Between the machinery below and the pump, electrics and tank above, a chiller needs a shelf that also catches drips. Origin: cabinet middle, at the shelf's underside; y forward, mm.

- Stands on M4 fixings at (±68.5, -188) and (0, 45.5).
- Inner faces of the cabinet: ends at y = ±242.8, sides at x = ±104.8. An insulated tube rises beside it, beyond x = 82.
- Two M4 studs point rearward from the front end at x = ±68, 12 up. They arrive sideways with the cabinet sides.
- M4 studs upward: pump (-65 and 21, 32 and 72), tank stand (-53 and 23, -60.5), electrical box (±40, 111.7).
- M4 studs downward for cable saddles: x = -58, y = -150, -55, 40.
- Cable holes: 20 mm at (-40, 136), 14 mm at (-64, 136) and (-17, 136).
- Drain tube, 10 mm, at (-62, -231).
- The wet bay ends at the electrical box's back wall, y = 122. The box's foot is sealed to the shelf from rim to rim.
- Load about 100 N. Damp air. 1,000 a year.

One folded tray does both jobs: its rims hold drips and stiffen the floor. It is 160 mm wide and 484 mm long, in 1.2 mm galvanised steel, laser cut and folded. Zinc is enough for a hidden, damp place and saves painting.

The rims are 20 mm high. Taking the whole 100 N midway between the supports, 234 mm apart, the moment is 100 × 234/4 = 5,850 N·mm. The section has a modulus of about 290 mm³, so the stress is 20 MPa.

The front studs come in from the sides, so their slots are open sideways: 5 mm high for a 4 mm stud, cut through the front rim and round the corner. They start 9.5 mm above the underside, so the rim stays whole below them. The stud holes are 4 mm, for studs clinched into the sheet, so no screw heads stand in the way on the other face. The middle saddle's is at y = -50, 5 mm forward of the brief's place: at (-58, -55) it would be 7.4 mm from the tank stand's at (-53, -60.5), and M4 clinch studs need about 9 mm between centres. This gives 11.6 mm. The saddle goes with its stud, so the cables' designer is asked to space their fixing points there 100 and 90 mm apart, instead of 95 each. The drain hole sits in the rear left corner. Folding leaves small gaps at the corners, so the rear ones need sealant. The front ones can stay open: the sealed foot of the electrical box keeps water away from them and from the cable holes.

The model, in build123d:

```python
"""Shelf. Stands on posts and fan bracket, and is the drip tray of the wet bay. Studs in the sides slide into its front slots; its rear end is free."""

from build123d import *

UP = (Align.CENTER, Align.CENTER, Align.MIN)
X, Y, Z = Vector(1, 0, 0), Vector(0, 1, 0), Vector(0, 0, 1)
BOTH = (-1, 1)
DEPTH = 488
FOOT_H = 20
PANEL_SCREW_X = 68
SHEET = 1.2
TRAY_H = 20
RELIEF = 1.5
BEND_PLAY = 0.8
SHELF_Z = 240
SHELF_W, SHELF_STUD_H, SHELF_SLOT = 160, 12, 5
POST_Y = -188
FOOT_HOLE = 11.5
DRIP_AT = Vector(-62, -231, 0)
DRIP_D = 10
END_Y = DEPTH / 2
SHELF_TOP = SHELF_Z + SHEET
STAND_AT = Vector(-15, -72, SHELF_TOP)
STAND_STUD_X = 38
PUMP_AT = Vector(-22, -23, SHELF_TOP)
PUMP_FOOT_Y = 75
PUMP_HOLES = [Vector(43 * i, PUMP_FOOT_Y + 20 * j, 0) for i in BOTH for j in BOTH]
MOTOR_BACK_Y = 57
BOX_Y = 122
BOX_STUD_X = 40
LOOM_HOLE_D = 20
ENTRY_Y = 136
HIGH_LOOM_Z = 378
LOOM_X = -52
CORD_X = -64
LOOM_Y = (-150, -50, 40)  # the middle stud keeps clear of the tank stand's
LOOM_HOLES = [Plane((-40, ENTRY_Y, SHELF_Z), X, Z), *[Plane((-i * LOOM_X, BOX_Y, HIGH_LOOM_Z), X, Y) for i in BOTH],
              Plane((-48, STAND_AT.Y, HIGH_LOOM_Z), X, Y)]  # in shelf, box and stand
CORD_ENTRY = Plane((CORD_X, ENTRY_Y, SHELF_TOP))
FAN_ENTRY = Plane((-17, ENTRY_Y, SHELF_TOP))
BUSHING_HOLE_D = 14
POST_STUDS = [Vector(i * (SHELF_W / 2 - FOOT_HOLE), POST_Y, FOOT_H) for i in BOTH]
HEAD_STUDS = [Vector(p.X, p.Y, SHELF_Z) for p in POST_STUDS] + [Vector(0, MOTOR_BACK_Y - FOOT_HOLE, SHELF_Z)]
STAND_STUDS = [STAND_AT + (i * STAND_STUD_X, FOOT_HOLE, 0) for i in BOTH]
BOX_STUDS = [Vector(i * BOX_STUD_X, BOX_Y + SHEET - FOOT_HOLE, SHELF_TOP) for i in BOTH]
UNIT_STUDS = [PUMP_AT + p for p in PUMP_HOLES] + STAND_STUDS + BOX_STUDS
SADDLES = [Vector((LOOM_X + CORD_X) / 2, y, SHELF_Z) for y in LOOM_Y]


def facing(point, way):
    return Plane(point, z_dir=way).location


def flange(at, out, up, length, height, t=SHEET, r=None, relief=RELIEF):
    """Right-angle flange with bend reliefs; `at` is the middle of its outside corner."""
    r = r or t
    plane, reach = Plane(at, x_dir=out, z_dir=out.cross(up)), r + 1.5 * t
    with BuildSketch(plane) as gap:
        Rectangle(reach, t, align=(Align.MAX, Align.MIN))
    extrude(gap.sketch, length / 2 + relief, both=True, mode=Mode.SUBTRACT)
    with BuildSketch(plane) as section:
        Polygon((-reach, 0), (0, 0), (0, height), (-t, height), (-t, t), (-reach, t), align=None)
        fillet(section.vertices().sort_by_distance((0, 0))[0], r + t)
        fillet(section.vertices().sort_by_distance((-t, t))[0], r)
    extrude(section.sketch, length / 2, both=True)


def tray(width, length, height, t):
    Box(width, length, t, align=UP)
    for out, reach, span in ((X, width, length), (-X, width, length), (Y, length, width), (-Y, length, width)):
        flange(out * reach / 2, out, Z, span - 5 * t, height, t, relief=2.5 * t)


def pierce(points, way, d, t=SHEET):
    """Holes that enter a sheet at the points."""
    with Locations([facing(p, way) for p in points]):
        Cylinder(d / 2, t + 1, align=UP, mode=Mode.SUBTRACT)


with BuildPart() as pan:
    tray(SHELF_W, DEPTH - 2 * (SHEET + BEND_PLAY), TRAY_H, SHEET)
with BuildPart() as shelf:
    add(Pos(0, BEND_PLAY) * pan.part)
    with Locations([(i * SHELF_W / 2, END_Y - SHEET, SHELF_STUD_H) for i in BOTH]):
        Box(SHELF_W - 2 * PANEL_SCREW_X + SHELF_SLOT, 22, SHELF_SLOT, mode=Mode.SUBTRACT)
    for points, d in ((UNIT_STUDS + HEAD_STUDS + SADDLES, 4), ([DRIP_AT], DRIP_D), ([LOOM_HOLES[0].origin], LOOM_HOLE_D),
                      ([CORD_ENTRY.origin, FAN_ENTRY.origin], BUSHING_HOLE_D)):
        pierce([(p.X, p.Y, 0) for p in points], Z, d)

result = shelf.part
```
